Three planet gears drive a robot's wheel through this internal gear, with up to 90 N m both ways. It sits in an aluminium wheel shell, in a bore of 126 mm; distances run from that seat's floor. The planets have 36 teeth of module 1.25, 20 degrees, shifted by -0.4, and stand on a radius of 33.75 mm. Their teeth lie between 1 and 13 mm, and they are slid in from the open side. The motor's rotor turns from 15 mm onward. The gears run in grease, and the shell can reach 85 °C. The yearly need is 400.

The planets fix the tooth count: 2 × 33.75 / 1.25 + 36 = 90. I turn and knurl the ring from hollow 42CrMo4 bar, then broach the teeth. Its hollow flanks wrap round the planets' flanks, so contact pressure is low enough to leave out case-hardening, which would distort a thin ring.

It is 13 mm long, with 5.3 mm of wall between the teeth and the knurl's valleys. The tips stand at 109.5 mm, shorter than standard, to stay off the planets' root fillets. At the open end they are chamfered by 1.2 mm, so the planets find their way in.

A plain ring, pressed in with 0.09 mm, would hold only while cold. Between 20 and 85 °C the aluminium outgrows the steel by 126 × 11e-6 × 65 = 0.09 mm, and the press is gone. A knurl of 126.09 mm would come loose with it. So the outside has a straight knurl with its crests at 126.2 mm, which keeps 0.2 - 0.09 = 0.11 mm of bite at 85 °C. Its 396 ridges, 1 mm apart, share 90 / 0.0631 = 1,430 N, which is under 4 N each. A chamfer at the inner end leads it into the bore.

The model, in FreeCAD:

```python
"""Ring gear. The seat's floor lies at z = 28, and the open end at z = 15. The outside is knurled, so that it still drives when the aluminium shell is hot."""

import math
import FreeCAD as App
import Part
from FreeCAD import Vector

GEAR_FLOOR = 28
MODULE, PRESSURE_ANGLE, BACKLASH = 1.25, 20, 0.06
SHIFT, RING_ADDENDUM = 0.4, 0.8  # the planets are shifted by -SHIFT, and the ring's teeth to match; the ring's tips stay off the planets' root fillets
RING_TEETH = 90
GEAR_Z = 15
RING_D = 126
TOOTH_LEAD = 1.2
PRESS_RING = 0.2  # on the diameter, at the knurl's crests: 0.09 of it is lost at 85 deg C
KNURL_RIDGES, KNURL_DEPTH, KNURL_LAND = 396, 0.45, 0.1  # a pitch of 1 mm, with slightly blunt crests


def polar(r, degrees):
    return Vector(r * math.cos(math.radians(degrees)), r * math.sin(math.radians(degrees)), 0)


def tan(degrees):
    return math.tan(math.radians(degrees))


def outline(points):
    """A face through points."""
    return Part.Face(Part.makePolygon([*points, points[0]]))


def half_section(corners):
    """The half section (r, z) of a round piece."""
    return outline([Vector(r, 0, z) for r, z in corners])


def tooth_flank(teeth, root, tip, thicker, steps=2):
    """Points (radius, half angle) up the involute flank of a tooth, whose root lies outside the base circle."""
    pitch = MODULE * teeth / 2
    base = pitch * math.cos(math.radians(PRESSURE_ANGLE))
    involute = lambda r: math.degrees(math.tan(math.acos(base / r)) - math.acos(base / r))
    half = math.degrees((math.pi * MODULE / 2 + thicker) / (2 * pitch)) + involute(pitch)
    return [(r, half - involute(r)) for r in (root + (tip - root) * k / steps for k in range(steps + 1))]


def gear(teeth, root, tip, thicker, first=0):
    """An involute wheel, with a tooth at the angle first."""
    flank, step = tooth_flank(teeth, root, tip, thicker), 360 / teeth
    foot = flank[0][1]
    edges = []
    for at in (first + k * step for k in range(teeth)):
        for points in (
            [polar(r, at - a) for r, a in flank],
            [polar(tip, at + k * flank[-1][1]) for k in (-1, 0, 1)],
            [polar(r, at + a) for r, a in reversed(flank)],
            [polar(root, at + a) for a in (foot, step / 2, step - foot)],
        ):
            edges.append(Part.Arc(*points).toShape())
    return Part.Face(Part.Wire(edges))


def spur(teeth, shift, below=1.25, above=1, more=-BACKLASH):
    """Teeth, root, tip and thickness allowance of a wheel with a profile shift."""
    return teeth, MODULE * (teeth / 2 + shift - below), MODULE * (teeth / 2 + shift + above), 2 * shift * MODULE * tan(PRESSURE_ANGLE) + more


RING_GAPS = (*spur(RING_TEETH, -SHIFT, RING_ADDENDUM, 1.25, BACKLASH), 180 / RING_TEETH)
CHAMFER_R = RING_GAPS[1] + TOOTH_LEAD
RING_CHAMFER = [(CHAMFER_R, GEAR_Z), (CHAMFER_R - (GEAR_FLOOR - GEAR_Z), GEAR_FLOOR)]  # at 45 degrees, and on up through the bore
RING_R = (RING_D + PRESS_RING) / 2
RING_OUTSIDE = [(RING_R, GEAR_Z), (RING_R, GEAR_FLOOR - 1.5), (RING_R - 0.6, GEAR_FLOOR)]
KNURL = [polar(r, (k + turn) * 360 / KNURL_RIDGES) for k in range(KNURL_RIDGES)
         for turn, r in ((0, RING_R + KNURL_LAND / 2), (0.5, RING_R - KNURL_DEPTH))]  # the turned outside blunts the crests

ring = half_section([*RING_OUTSIDE, *RING_CHAMFER[::-1]]).revolve(Vector(0, 0, 0), Vector(0, 0, 1), 360)
ring.rotate(Vector(0, 0, 0), Vector(0, 0, 1), RING_GAPS[-1])  # the seam falls in a tooth gap
ring = ring.common(outline(KNURL).extrude(Vector(0, 0, GEAR_FLOOR + 1)))
ring = ring.cut(gear(*RING_GAPS).extrude(Vector(0, 0, GEAR_FLOOR + 1)))

result = ring
Part.show(result)
```
